Heat creeps up the threaded steel tube that carries a printer's hot end. Some 6 W must be taken off it before it softens the plastic filament inside; the printer's fan blows across. Datum: the flat underside of the aluminium support, on the tube's axis.

- Tube: M6 x 1, vertical. The part is screwed up it by hand against the support and helps to lock it.
- The heated block, at 245 °C, begins 18.6 mm below the datum. Some bare tube must remain between them as a heat barrier.
- The motor's front face is 10 mm behind the axis, and its lower edge hangs 0.4 mm below the datum.
- A screw 16.7 mm to the right of the axis must stay within reach of a key from below.
- 5,000 a year.

Round fins on a threaded hub can be turned, tapped and grooved in one clamping, and it doesn't matter at which angle the thread stops. I choose 6061 aluminium for its conductivity.

Five fins, 22 mm across on a 9 mm hub, give 10 x π/4 x (22² - 9²) = about 32 cm² of face. They are 0.9 mm thick with 1.6 mm gaps, wide enough for a grooving blade and for the fan's air. The hub leaves 1.5 mm of wall round the thread.

At this diameter the fins reach 1 mm behind the motor's face. So the hub stands 2 mm above the top fin, which then passes about 1.6 mm under the motor's edge. The whole sink is 12.9 mm high and leaves 5.7 mm of bare tube above the block.

The model, in FreeCAD:

```python
"""Heat sink, upright as fitted. z = 0 is the underside of the lowest fin; the hub's top, at z = 12.9, meets the datum."""

import FreeCAD as App
import Part
from FreeCAD import Vector

THREAD_D = 6
FIN_D, FIN_T, FIN_GAP, FINS, HUB_D, HUB_H = 22, 0.9, 1.6, 5, 9, 2
SINK_H = FINS * FIN_T + (FINS - 1) * FIN_GAP + HUB_H

hub = Part.makeCylinder(HUB_D / 2, SINK_H)
fins = [
    Part.makeCylinder(FIN_D / 2, FIN_T, Vector(0, 0, k * (FIN_T + FIN_GAP)))
    for k in range(FINS)
]
sink = hub.multiFuse(fins)

result = sink.cut(Part.makeCylinder(THREAD_D / 2, SINK_H)).removeSplitter()
Part.show(result)
```
